An emergency stop button sits on the back of a walking robot, beside one trunk column. Design the housing that carries it.

Datum: the robot's centre line at the trunk's mid-depth and the housing's mid-height; x outward, y forward, z down.
- Column: x = 122.5 to 147.5, y = ±12.5. Its outer face has M2.5 threads at y = -7.5, z = ±50.
- Button: 16 mm panel type, facing backward at x = 90, z = -16. It needs 26 mm behind the panel and has a 21 mm ring nut.
- A 30 x 40 x 12 mm radio receiver is glued inside.
- Cables enter from above and below.
- A brace passes at z = 66 to 84, with its rear face near y = -36.
- A block stands at z = -90.5 to -62 and reaches out to x = 84.75, with its rear face at y = -34.
- People slap the button hard, and the housing must not give way.
- Two a year.

A slap on the button is the load that matters. A 2 mm wall standing 31.5 mm off the column would fold, so two 3 mm ribs run from behind the panel to the column's rear face and stop 0.25 mm short of it. The wall gives by that much and then the ribs bear on the column. The button sits 32.5 mm inboard of the column's edge, though, so the ribs lever on that edge and drag the side wall back against its screws, 26 mm further out, with 1.25 times the blow, less what the lower toe passes on. The ribs lie 14 mm either side of the button's centre, leaving 25 mm between them for the 21 mm nut.

Toes at the inner edge reach 7 mm past each end. The lower one comes down on the brace if that edge is pushed. The upper one has no brace: there the lip's end, 0.5 mm off the block, lands first.

The shell is an angle, open at both ends for the cables, with a 7 mm outer corner and a lip along the inner edge. Two screws hold it to the column's side. A slap drags the strip of wall between each hole and the wall's front edge back against the screw. Taking a hard slap as 300 N, the upper screw sees 250 N. If the wall ended at y = -4, the strip would be 2.15 mm wide, and that force would put 29 MPa in shear on 8.6 mm², about all that PA12 bears. So the side wall runs on to y = 0, which leaves 6.15 mm and 10 MPa. It also has a 76 x 4 mm slot in the side wall and four bosses bored for inserts. Sintered PA12 makes the ribs, toes and shell in one piece without tooling.

CAD program (build123d, mm):

```python
"""Stop box. The housing that takes the stop button in a 16 mm panel hole."""

import math
from collections import namedtuple
from build123d import *

CLEAR = {2: 2.2, 2.5: 2.7, 3: 3.4, 4: 4.5}
INSERT_D = 4
Servo = namedtuple("Servo", "name wide long deep head horn proud boss pcd thread reach end_holes side_holes corners")
SMALL = Servo("Small", 28.5, 46.5, 34, 11.25, 20.5, 2, 8, 16, 2, 2, (16, 12), (24, 12), (40, 22))
COLUMN_X = 135
COLUMN = 25
BEAM_GAP = SMALL.deep + SMALL.proud  # from the trunk's middle to the brace's rear face
COVER_HIGH = 128
COVER_WALL = 2
COVER_INNER = 62
COVER_FRONT = 46
COVER_CORNER, COVER_LIP, COVER_EDGE, COVER_SCREW_Y, COVER_SCREW_Z = 7, 11.5, 0, 7.5, 50  # edge: the side wall's front end, well past its screws
COVER_TOE, STOP_RIB, PRINT_PLAY = (3, 7), (3, 14), 0.25  # width and reach of a toe, thickness and place of a rib
BOARD_X = 104
BOARD_HOLES = (66, 110)
BOARD_BOSS = 3.5
BOARD_INSERT = 3
STOP_AT = (90, -16)
STOP_HOLE = 16.2
STOP_SLOT, STOP_SLOT_Y = (76, 4), 20  # vent in the side wall
X = Vector(1, 0, 0)
Y = Vector(0, 1, 0)
BASE = (Align.CENTER, Align.CENTER, Align.MIN)


def grid(a, b):
    return [(i * a / 2, j * b / 2) for i in (-1, 1) for j in (-1, 1)]


def outline(*corners):
    """A flat shape through corners (x, y) or (x, y, radius)."""
    points, runs = [Vector(c[0], c[1]) for c in corners], []
    for k, p in enumerate(points):
        r = corners[k][2] if len(corners[k]) > 2 else 0
        u, v = (points[k - 1] - p).normalized(), (points[(k + 1) % len(points)] - p).normalized()
        half = math.acos(max(-1, min(1, u.dot(v)))) / 2
        runs.append([p + u * (r / math.tan(half)), p + (u + v).normalized() * (r / math.sin(half) - r), p + v * (r / math.tan(half))] if r else [p])
    return closed(runs)


def closed(runs):
    edges = []
    for run, following in zip(runs, runs[1:] + runs[:1]):
        if len(run) == 3:
            edges.append(Edge.make_three_point_arc(*run))
        if (run[-1] - following[0]).length > 1e-6:
            edges.append(Edge.make_line(run[-1], following[0]))
    return Face(Wire(edges))


def both_sides(corners):
    """Corners on one side of the x axis, followed by their mirror images."""
    return [*corners, *((c[0], -c[1], *c[2:]) for c in reversed(corners))]


def rounded(wide, high, r):
    return outline(*both_sides([(-wide / 2, high / 2, r), (wide / 2, high / 2, r)]))


def prism(shape, low, high, plane=Plane.XY, mode=Mode.ADD):
    """Extrudes a flat shape from low to high along the plane's normal."""
    extrude(plane.offset(low) * shape, high - low, dir=plane.z_dir, mode=mode)


def block(xs, ys, zs, mode=Mode.ADD):
    with Locations(tuple(sum(span) / 2 for span in (xs, ys, zs))):
        Box(*(abs(b - a) for a, b in (xs, ys, zs)), mode=mode)


def bosses(points, along, d, long, mode=Mode.ADD):
    with Locations(*(Plane(Vector(p), z_dir=along) for p in points)):
        Cylinder(d / 2, long, align=BASE, mode=mode)


def drill(points, along, d, deep):
    bosses(points, along, d, deep, Mode.SUBTRACT)


hole = True

inside, front = COLUMN_X + COLUMN / 2, -COVER_FRONT
outside, back = inside + COVER_WALL, front + COVER_WALL
with BuildPart() as cover:
    prism(outline((COVER_INNER, front, 1), (outside, front, COVER_CORNER), (outside, COVER_EDGE), (inside, COVER_EDGE), (inside, back, COVER_CORNER - COVER_WALL),
                  (COVER_INNER + COVER_WALL, back), (COVER_INNER + COVER_WALL, front + COVER_LIP), (COVER_INNER, front + COVER_LIP)), -COVER_HIGH / 2, COVER_HIGH / 2)
    toe = COVER_HIGH / 2 + COVER_TOE[1]
    block((COVER_INNER, COVER_INNER + COVER_TOE[0]), (front + 1, -BEAM_GAP - PRINT_PLAY), (-toe, toe))  # its lower end rests on the brace when the wall is pushed
    feet = [(BOARD_X + x, back, z) for x, z in grid(*BOARD_HOLES)]
    bosses(feet, Y, 2 * INSERT_D, BOARD_BOSS)
    drill([Vector(p) + Y * BOARD_BOSS for p in feet], -Y, INSERT_D, BOARD_INSERT + 1)
    drill([(outside, -COVER_SCREW_Y, end * COVER_SCREW_Z) for end in (-1, 1)], -X, CLEAR[2.5], COVER_WALL)
    if hole:
        drill([(STOP_AT[0], front, STOP_AT[1])], Y, STOP_HOLE, COVER_WALL)
        prism(rounded(*reversed(STOP_SLOT), 1.5), inside, outside, Plane((0, -STOP_SLOT_Y, 0), x_dir=Y, z_dir=X), Mode.SUBTRACT)
        seat = -COLUMN / 2 - PRINT_PLAY
        rib = outline((COVER_INNER + 1, back - 1), (inside - COVER_CORNER, back - 1), (inside + 1, back + COVER_CORNER), (inside + 1, seat), (inside - COLUMN, seat), (COVER_INNER + 1, front + COVER_LIP - 1))
        for z in (STOP_AT[1] - STOP_RIB[1], STOP_AT[1] + STOP_RIB[1]):  # lead a blow on the button into the column
            prism(rib, z - STOP_RIB[0] / 2, z + STOP_RIB[0] / 2)

result = cover.part
```
